- Inside a battery handle, this part keeps a small circuit board and its loose leads away from a screw cap that turns round them.
- Datum: the tail face of the battery cradle's rim, 34.4 mm across, on which it stands. Tailwards is positive.
- The board is 31 mm across and lies at 4.5 to 5.7. Its leads arch up to about 19.
- The surrounding tube is 34.9 mm inside up to 9, with a keyway 5 mm wide and round-bottomed, centred 16 mm from the axis.
- The cap's nose starts at 11, with a bore of 32 mm. A wave spring, 25.2 to 32 mm across, presses on this part at 21 with 90 N, give or take 20.
- It must not turn with the cap.
- We make 250 handles a year.

This is a closed cup with a step, a key and a thin wall, wanted 250 times a year. Printing it in PA12 needs no tool and insulates the board.

The skirt is 34.4 mm across, like the rim it stands on. It steps down to 31.4 mm by 10.2, before the cap's nose at 11, and runs in the 32 mm bore with 0.3 mm all round. A 4.7 mm key on the skirt slides in the tube's 5 mm keyway, so friction from the spring can't turn the hood and drag the leads.

The wall is 1.1 mm, but 0.9 mm square through the slope of the step. The 1.1 mm leaves 0.6 mm round the board and puts the inside of the end at 19.9, above the leads. The neck's section is π × 30.3 × 1.1 = 105 mm², so 110 N from the spring gives about 1 MPa.

The model, in build123d:

```python
"""Lead hood. Stands on the cradle's rim, and keeps board and leads from the turning cap.

x runs tailwards along the handle's axis; the rim's tail face, the brief's datum, is at x = 243.
"""

from build123d import *

CRADLE_X = (103, 243)
RIM_D = 34.4
TUBE_KEY_D = 5
TUBE_KEY_R = 16
KEY_PLAY = 0.3
CAP_FLOOR = 266
WAVE_L = 2
HOOD_D, HOOD_WALL, HOOD_STEP = 31.4, 1.1, (251, 253.2)
X = Vector(1, 0, 0)
ON_BASE = (Align.CENTER, Align.CENTER, Align.MIN)


def rod(at, along, d, length, mode=Mode.ADD):
    with Locations(Plane(at, z_dir=along)):
        Cylinder(d / 2, length, align=ON_BASE, mode=mode)


def outline(points, r=0.0, mode=Mode.ADD):
    """A polygon in the current sketch; a point's third number, or else r, rounds its corner."""
    turn = sum(a[0] * b[1] - a[1] * b[0] for a, b in zip(points, [*points[1:], points[0]]))
    face = Face(Wire.make_polygon([p[:2] for p in (points if turn > 0 else points[::-1])]))
    for p in points:
        if radius := p[2] if len(p) > 2 else r:
            face = face.fillet_2d(radius, [face.vertices().sort_by_distance(Vector(*p[:2]))[0]])
    add(face, mode=mode)


top, (skirt, neck) = CAP_FLOOR - WAVE_L, HOOD_STEP
outside = [(CRADLE_X[1], RIM_D / 2), (skirt, RIM_D / 2), (neck, HOOD_D / 2)]
with BuildPart() as hood:
    with BuildSketch():
        outline([(CRADLE_X[1], 0), *outside, (top - 0.5, HOOD_D / 2), (top, HOOD_D / 2 - 0.5), (top, 0)])
    revolve(axis=Axis.X)
    rod((skirt, 0, -TUBE_KEY_R), -X, TUBE_KEY_D - KEY_PLAY, skirt - CRADLE_X[1])
    with BuildSketch():
        outline([(CRADLE_X[1], 0), *[(x, r - HOOD_WALL) for x, r in outside], (top - HOOD_WALL, HOOD_D / 2 - HOOD_WALL, 2), (top - HOOD_WALL, 0)])
    revolve(axis=Axis.X, mode=Mode.SUBTRACT)

result = hood.part
```
